We need the tube for a driven conveyor roller. The drive turns it at 43.1 rpm, and its surface must move pallets at 8 to 10 m/min. Up to 263 kg (2,580 N) can rest at mid-length.

Each end holds a sealed ball bearing, 58.75 mm in diameter and 22 mm wide, with the outer faces 685.8 mm apart. The bearing's outer corner is rounded over 10 mm. It mustn't creep along the tube, and its fit mustn't use up its internal play, which can be as little as 0.023 mm.

Two sprockets, 7.2 mm wide, slide on from one end and are welded there. Their middles are 288.9 and 311.2 mm from mid-length, and their bores are 65.5 and 64 mm, the larger one further in. A fixed guard surrounds the roller with 73 mm openings.

Oily loads, indoors. 2,400 tubes a year.

Speed and guard set the diameter. A 67 mm tube at 43.1 rpm gives 9.1 m/min and leaves 3 mm all round in the 73 mm openings. I start from 67 x 5 mm S235 tube, sawn, turned and bored. At mid-length 2,580 x 663.8 / 4 = 428 N m acts on 14,060 mm³, which is 30 MPa.

Two lands are turned at the drive end, 65.4 and 63.9 mm, so each sprocket has 0.1 mm of play and stops against its own shoulder.

The bearing seats are 58.71 mm H7. At the tightest that is a 0.04 mm press, estimated to close the bearing's play by 0.02 mm. Each bearing rests on a shoulder 22 mm inside its outer face, and the end is then swaged over its rounded corner, so no circlip is needed.

The outer sprocket's weld is only about 6 mm from a bearing seat. That seat is finish-bored after welding, so heat can't spoil its size.

The part in FreeCAD (millimetres):

```python
"""Roller tube. The drive end, with a land for each sprocket, points to +z. Each bearing lies between a shoulder and the swaged end."""

import math
import FreeCAD as App
import Part
from FreeCAD import Vector

INCH = 25.4
BETWEEN_RAILS = 27.5 * INCH
WEB_X = BETWEEN_RAILS / 2
TUBE_D, TUBE_WALL = 67, 5
TUBE_L = 27 * INCH
SWAGE_R, SWAGE_ANGLE = 20, 30  # each end is rolled over its bearing
SWAGE_L = SWAGE_R * math.sin(math.radians(SWAGE_ANGLE))
BEARING_D, BEARING_W = 58.75, 22
BEARING_GRIP = 0.04  # the tightest of an N7 seat: it closes the raceway by 0.02, of 0.023 to 0.041 of play (C4)
SEAT_D = BEARING_D - BEARING_GRIP  # H7; at the drive end it is bored after welding
TOOTH_W = 7.2
SPROCKET_BORES = (65.5, 64)
LAND_PLAY = 0.1  # each sprocket slides onto a turned land of the tube, up to its shoulder
LAND_DS = [bore - LAND_PLAY for bore in SPROCKET_BORES]
INNER_ROW, OUTER_ROW = 2.375 * INCH, 1.5 * INCH  # from the inside of the conveyor's side rail, which is WEB_X from mid-length
ROW_XS = (WEB_X - INNER_ROW, WEB_X - OUTER_ROW)
SHOULDER_XS = [x - TOOTH_W / 2 for x in ROW_XS]

r, seat, bore = TUBE_D / 2, SEAT_D / 2, TUBE_D / 2 - TUBE_WALL
shoulder, centre = TUBE_L / 2 - BEARING_W, Vector(r - SWAGE_R, 0, TUBE_L / 2 - SWAGE_L)
inner, outer = [d / 2 for d in LAND_DS]


def swage(radius, end):
    """Start, middle and tip of a swaged arc; end is 1 at the drive end, -1 at the other."""
    angles = [math.radians(a) for a in (0, SWAGE_ANGLE / 2, SWAGE_ANGLE)]
    return [Vector(centre.x + radius * math.cos(a), 0, end * (centre.z + radius * math.sin(a))) for a in angles]


drive_outside, drive_inside = swage(outer - centre.x, 1), swage(seat - centre.x, 1)
outside, inside = swage(SWAGE_R, -1), swage(seat - centre.x, -1)

profile = Part.Wire([
    Part.Arc(*drive_outside).toShape(),
    Part.makeLine(drive_outside[2], drive_inside[2]),
    Part.Arc(*drive_inside).toShape(),
    Part.makePolygon([
        drive_inside[0],
        Vector(seat, 0, shoulder),
        Vector(bore, 0, shoulder),
        Vector(bore, 0, -shoulder),
        Vector(seat, 0, -shoulder),
        inside[0],
    ]),
    Part.Arc(*inside).toShape(),
    Part.makeLine(inside[2], outside[2]),
    Part.Arc(*outside).toShape(),
    Part.makePolygon([  # the lands
        outside[0],
        Vector(r, 0, SHOULDER_XS[0]),
        Vector(inner, 0, SHOULDER_XS[0]),
        Vector(inner, 0, SHOULDER_XS[1]),
        Vector(outer, 0, SHOULDER_XS[1]),
        drive_outside[0],
    ]),
])
tube = Part.Face(profile).revolve(Vector(0, 0, 0), Vector(0, 0, 1), 360)

result = tube
Part.show(result)
```
